The output shaft of a servo takes 17.7 N·m at a stall, with 442 N sideways from the horn at z 36.8. Heights are in mm from the shaft's lower end.

- Ball bearing, bore 8: z 0 to 6.
- Driving pinion: 10 teeth, module 0.8, 20°, shift +0.4, 14.4 away, toothed from z 12.5 to 23.1. Ratio 2.6.
- On the pinion's axis, a wheel 18.1 across turns from z 6.5 to 12.5, close beside the shaft.
- Needle bearing, bore 8: z 23.6 to 31.6, its needles running straight on the shaft. An 8 × 1 O-ring sits just above it.
- Horn: 18-tooth spline, 7.9 over the tips and 6.8 at the roots, top at z 40.1, M3 screw.
- Lower end: a magnet holder with a stem 4.95 × 4 is glued in.

Both bearings must slide on by hand. Quantity: 20,000 a year, for use in splashing water.

Needles running on the shaft need a hard ground surface, and the teeth need hard flanks. That means 16MnCr5, case-hardened. The blank is metal injection moulded, because the mould forms the spline and the hollow shaft together, and 20,000 a year carries the tool. It is pressed to full density, tapped, hobbed, hardened, ground and nickel-plated, with journals and teeth masked.

The wheel has 26 teeth with a shift of −0.4, over a 10 mm face from z 13.1 to 23.1. Below it the shaft is 10 mm thick, which passes the neighbouring wheel by 0.34 mm.

The spline is the weakest section: 16 × 17,700/(π × 6.8³), less the 3 mm screw hole, gives about 300 MPa of shear. The core hole stops at z 28.5, 3.4 mm short of the screw hole, so no water can run through the shaft into the case.

The journals are 7.99 mm, to slide into both bearings. A 0.6 mm ramp below the spline leads the O-ring on without cutting it.

CAD program (build123d, mm):

```python
"""Output gear. Its lower end lies on z = 0.

The constants that end in _Z, and RING_TOP, SPLINE_TOP and COARSE_TOP, count from the base of the case, 15.4 lower.
"""

import math
from collections import namedtuple
from build123d import *

BOSS_DRAFT = 1
LEAD_IN, INSIDE_R = 0.3, 0.6
RING_TOP = 48.9
WELL_Z = 21.4
Gear = namedtuple("Gear", "module teeth shift")
PRESSURE_ANGLE = 20
THINNING = 0.02  # of the module, off each tooth, for backlash
OUTPUT_WHEEL = Gear(0.8, 26, -0.4)
Wheel = namedtuple("Wheel", "face bore hub")  # hub: the height of its thrust face
FOURTH = Wheel(6, 6.5, 0)
END_PLAY = 0.1
WHEEL_GAP = 0.6
SHIM = (6, 3.06, 0.5)
SPLINE_TEETH, SPLINE_D, SPLINE_ROOT_D = 18, 7.9, 6.8  # 18T servo horn spline
SPLINE_LAND, SPLINE_FLOOR = 6, 3  # degrees of each tooth's tip and each groove's floor
SPLINE_TOP, SPLINE_CHAMFER = 55.5, 0.5
HORN_SCREW_D, HORN_PITCH, HORN_SINK_D = 3, 0.5, 3.8
HORN_THREAD, HORN_DRILL = 6.5, 8.2
RAMP_L = 0.6  # leads the shaft ring from the spline's root on to the journal, and lies above the ring's seat
OUTPUT_FACE, OUTPUT_SHOULDER_D = 10, 10
HOLDER_BORE, OUTPUT_CORE = (5, 4.5), (3.4, 28.5)  # diameters and depths
WEB_RECESS_D, WEB_RECESS_H = 14, 2.5
BEARING_BORE = 8
BEARING_W = 6
JOURNAL_PLAY = 0.01
UP = (Align.CENTER, Align.CENTER, Align.MIN)


def slope(degrees):
    return math.tan(math.radians(degrees))


def polar(radius, degrees):
    return radius * math.cos(math.radians(degrees)), radius * math.sin(math.radians(degrees))


def tip_d(gear):
    return gear.module * (gear.teeth + 2 + 2 * gear.shift)


def root_d(gear):
    return gear.module * (gear.teeth - 2.5 + 2 * gear.shift)


LOW_BEARING_Z = WELL_Z - BEARING_W
COARSE_Z = WELL_Z + SHIM[2]  # underside of the wheel on the driving pinion's axis
OUTPUT_Z = COARSE_Z + FOURTH.face + WHEEL_GAP
COARSE_TOP = OUTPUT_Z + OUTPUT_FACE


def drafted(at, d, z, root_z, draft=BOSS_DRAFT):
    """A boss or cored hole that is d across at z and widens toward root_z."""
    grown = d / 2 + abs(root_z - z) * slope(draft)
    radii = (d / 2, grown) if root_z > z else (grown, d / 2)
    return Solid.make_cone(*radii, abs(root_z - z), Plane((*at, min(z, root_z))))


def seat(at, d, mouth_z, depth):
    """A parallel pocket with a lead-in; depth is negative if it runs downward."""
    way = math.copysign(1, depth)
    with BuildPart() as pocket:
        with BuildSketch(Plane.XZ):
            Polygon((0, 0), (d / 2 + LEAD_IN, 0), (d / 2, way * LEAD_IN), (d / 2, depth), (0, depth), align=None)
        revolve(axis=Axis.Z)
    return Pos(*at, mouth_z) * pocket.part


def teeth(gear):
    """The section of an involute spur gear, with a tooth on +x."""
    pitch_r, angle = gear.module * gear.teeth / 2, math.radians(PRESSURE_ANGLE)
    base_r, tip_r, root_r = pitch_r * math.cos(angle), tip_d(gear) / 2, root_d(gear) / 2
    thickness = gear.module * (math.pi / 2 + 2 * gear.shift * math.tan(angle) - THINNING)

    def half_angle(r):
        roll = math.acos(min(base_r / r, 1))
        return math.degrees(thickness / (2 * pitch_r) + math.tan(angle) - angle - math.tan(roll) + roll)

    foot_r = root_r + 0.2 * gear.module
    start_r = max(base_r, foot_r)
    radii = [start_r + (tip_r - start_r) * f for f in (0, 0.12, 0.35, 0.65, 1)]
    step = 360 / gear.teeth
    with BuildLine() as tooth:
        for side in (-1, 1):
            Spline(*[polar(r, side * half_angle(r)) for r in radii])
            if start_r > foot_r:
                Line(*[polar(r, side * half_angle(r)) for r in (foot_r, start_r)])
        ThreePointArc(*[polar(tip_r, side * half_angle(tip_r)) for side in (-1, 0, 1)])
        ThreePointArc(polar(foot_r, half_angle(foot_r)), polar(root_r, step / 2), polar(foot_r, step - half_angle(foot_r)))
    return Face(Wire([edge.rotate(Axis.Z, k * step) for k in range(gear.teeth) for edge in tooth.edges()]))


JOURNAL_D = BEARING_BORE - JOURNAL_PLAY
RIM_LOW, RIM_HIGH, RAMP_FOOT, OUTPUT_L = (z - LOW_BEARING_Z for z in (OUTPUT_Z, COARSE_TOP, RING_TOP - RAMP_L, SPLINE_TOP))


def output_spline():
    """The parallel spline with its chamfer; its grooves run out on the ramp."""
    step = 360 / SPLINE_TEETH
    foot, land = (step - SPLINE_FLOOR) / 2, SPLINE_LAND / 2
    tooth = ((SPLINE_ROOT_D, -foot), (SPLINE_D, -land), (SPLINE_D, land), (SPLINE_ROOT_D, foot))
    with BuildPart() as spline:
        with BuildSketch(Plane.XY.offset(RAMP_FOOT)):
            Polygon(*[polar(d / 2, k * step + angle) for k in range(SPLINE_TEETH) for d, angle in tooth], align=None)
        extrude(amount=OUTPUT_L - RAMP_FOOT)
        add(drafted((0, 0), SPLINE_D - 2 * SPLINE_CHAMFER, OUTPUT_L, RAMP_FOOT, 45), mode=Mode.INTERSECT)
        with Locations((0, 0, RAMP_FOOT)):
            Cone(JOURNAL_D / 2, SPLINE_ROOT_D / 2 - END_PLAY, RAMP_L, align=UP)
    return spline.part


def output_coring():
    """What is cored out of the output gear: a recess in each face, and the shaft's middle, whose mouth takes the magnet's holder"""
    (bore_d, bore_l), (core_d, core_l) = HOLDER_BORE, OUTPUT_CORE
    with BuildPart() as cores:
        with BuildSketch(Plane.XZ):
            with Locations(*[(OUTPUT_SHOULDER_D / 2, z) for z in (RIM_LOW, RIM_HIGH)]):
                RectangleRounded((WEB_RECESS_D - OUTPUT_SHOULDER_D) / 2, 2 * WEB_RECESS_H, INSIDE_R, align=(Align.MIN, Align.CENTER))
        revolve(axis=Axis.Z)
        add(seat((0, 0), bore_d, 0, bore_l))
        add(drafted((0, 0), core_d, core_l, bore_l))
    return cores.part


with BuildPart() as gear:
    Cylinder(JOURNAL_D / 2, RAMP_FOOT, align=UP)
    chamfer(gear.edges().sort_by(Axis.Z)[0], LEAD_IN)
    with Locations((0, 0, BEARING_W)):
        Cylinder(OUTPUT_SHOULDER_D / 2, RIM_HIGH - BEARING_W, align=UP)
    with BuildSketch(Plane.XY.offset(RIM_LOW)):
        add(teeth(OUTPUT_WHEEL))
    extrude(amount=OUTPUT_FACE)
    add(output_spline())
    add(output_coring(), mode=Mode.SUBTRACT)
    with Locations((0, 0, OUTPUT_L)):
        CounterSinkHole(HORN_SCREW_D / 2, HORN_SINK_D / 2, HORN_THREAD, 90)
        Hole((HORN_SCREW_D - HORN_PITCH) / 2, HORN_DRILL)

result = gear.part
```
